- Keeps two ball bearings apart inside a wheel hub, so that the axle nut can be tightened hard without loading the balls sideways.
- Axle: 29.98 mm diameter.
- Bearings: 6206. Their facing sides are 48 mm apart, and the inner rings' side faces reach out to about 40 mm diameter.
- The hub turns round the spacer with a 55 mm bore.
- The M20 axle nut is tightened to 150 N m, and the whole clamping force passes through the spacer.
- Greased and closed in; 120 a year.

The clamping force sets the wall. A nut at 150 N m pulls with about 150/(0.2 × 0.02) = 37.5 kN. With a 38 mm outside diameter, a 30.3 mm bore and 0.5 mm chamfers, the end face has 354 mm². The inner ring's own corner of about 1 mm keeps it off the innermost part, so the two touch only from 32 to 37 mm diameter: 271 mm², which see about 138 MPa, well within S235.

I turn it from 40 × 6 mm tube, which needs only a light cut inside and out, and zinc plate it. The 38 mm diameter stays on the inner ring's face, clear of the seal, and leaves 8.5 mm all round to the turning hub.

The bore is 0.32 mm larger than the axle, so it slides on without reaming. What matters is the 48 mm length and two parallel ends, so both are faced on the lathe.

CAD program (CadQuery, mm):

```python
"""Inner spacer."""

import cadquery as cq

TYRE_W = 80
BALL_6206 = (30, 62, 16)
EDGE = 0.5
SPACER_D = 38
SPACER_PLAY = 0.3
INNER_SPACER_L = TYRE_W - 2 * BALL_6206[2]


def sleeve(outer, bore, length):
    return (
        cq.Workplane("XY")
        .circle(outer / 2)
        .extrude(length)
        .faces("<Z or >Z")
        .edges()
        .chamfer(EDGE)
        .cut(cq.Workplane("XY").circle(bore / 2).extrude(length))
    )


def make_inner_spacer():
    return sleeve(SPACER_D, BALL_6206[0] + SPACER_PLAY, INNER_SPACER_L)


result = make_inner_spacer()
```
